- Holds up an immersion heater in a steamer's tank, and carries two temperature bulbs.
- Datum: 60 mm right of the tank's centre, at the level of the floor's upper edge; y runs front to back.
- Four 8 mm heater passes cross it at y ±30 and ±90, with their undersides 24 mm above the datum.
- Beyond y ±65 the floor is a plain slope. It meets the datum level at y ±138 and falls 6 mm over 110 mm towards the middle.
- Thermostat bulb: 6 mm, on top at y 0, held by a bought clip with one M4 screw at y −10.
- Cut-out bulb: on the pass at y 30, under a strap with M4 screws at y 18 and 42.
- Water must circulate and drain beneath.
- Load: a 450 g heater and two 12 g bulbs, in boiling salty water.
- 2,000 a year.

A bridge touches the floor only at its ends, so water passes beneath and the clip nuts are reachable. It is a folded strip of 304, 30 mm wide and 2 mm thick, laser cut first so that the screw holes come with the blank.

Its top face is 24 mm above the datum, exactly under the heater. The 220 mm span takes in the outer passes, which reach y ±94, and puts the legs on the plain slopes.

The feet turn outward 18 mm and tilt with the floor, about 3°, so that they lie flat for spot welding. Their corners are rounded to 4 mm, since this tank is wiped by hand.

Three 4.5 mm holes take the M4 screws. On top, the thermostat's bulb sits midway between two passes, 23 mm clear of each sheath.

The part in FreeCAD (millimetres):

```python
"""Heater support. The strip runs along x, which is the brief's y, front to back; the origin is the brief's datum."""

from math import sqrt

import FreeCAD as App
import Part
from FreeCAD import Vector

tank_d = 310
dish_inset, dish_end, fall = 17, 56, 6  # the floor's slope starts 17 inside the tank's wall and falls 6, to a middle 56 wide
heater_d = 8
heater_z = 28
heater_pitch = 60
support_w = 30
support_t = 2
support_span = 220
support_foot = 18
tip_r = 4
clip_pitch = 24
clip_hole = 4.5
p_clip_reach = 10


def both_ways(half):
    """A symmetric section from its right half."""
    return [*[(-x, z) for x, z in half[::-1]], *half]


dish_d = tank_d - 2 * dish_inset
slope_y = fall / ((dish_d - dish_end) / 2)
support_top = heater_z - (heater_d + support_t) / 2
stretch = sqrt(1 + slope_y ** 2)


def on_slope(x, height=0):
    """Point at x, at a height square to the sloping floor."""
    return (x, height * stretch - slope_y * (dish_d / 2 - x))


def edges_at(shape, points):
    """Edges along y that pass through the section's points."""
    centres = [Vector(x, 0, z) for x, z in points]
    return [e for e in shape.Edges if any((e.CenterOfMass - c).Length < 1e-4 for c in centres)]


leg_in, leg_out = (support_span - support_t) / 2, (support_span + support_t) / 2
foot_end = support_span / 2 + support_foot
tip_lean = support_t / 2 * slope_y / stretch  # the foot ends square to the floor

upper = [
    (leg_out, support_top + support_t / 2),
    on_slope(leg_out, support_t),
    on_slope(foot_end - tip_lean, support_t),
]
lower = [
    (leg_in, support_top - support_t / 2),
    on_slope(leg_in),
    on_slope(foot_end + tip_lean),
]
support_holes = [-p_clip_reach, *[(heater_pitch + s * clip_pitch) / 2 for s in (-1, 1)]]

section = both_ways(upper) + both_ways(lower)[::-1]
outline = Part.makePolygon([Vector(x, -support_w / 2, z) for x, z in section + section[:1]])
support = Part.Face(outline).extrude(Vector(0, support_w, 0))

# Bends with an inner radius of one thickness
support = support.makeFillet(support_t, edges_at(support, both_ways([lower[0], upper[1]])))
support = support.makeFillet(2 * support_t, edges_at(support, both_ways([upper[0], lower[1]])))

# Rounded tips of the feet
tip_edges = [e for e in support.Edges if abs(abs(e.CenterOfMass.x) - foot_end) < 1e-4]
support = support.makeFillet(tip_r, tip_edges)

# Clip holes
support = support.cut([Part.makeCylinder(clip_hole / 2, heater_z, Vector(x, 0, 0)) for x in support_holes])

result = support
Part.show(result)
```
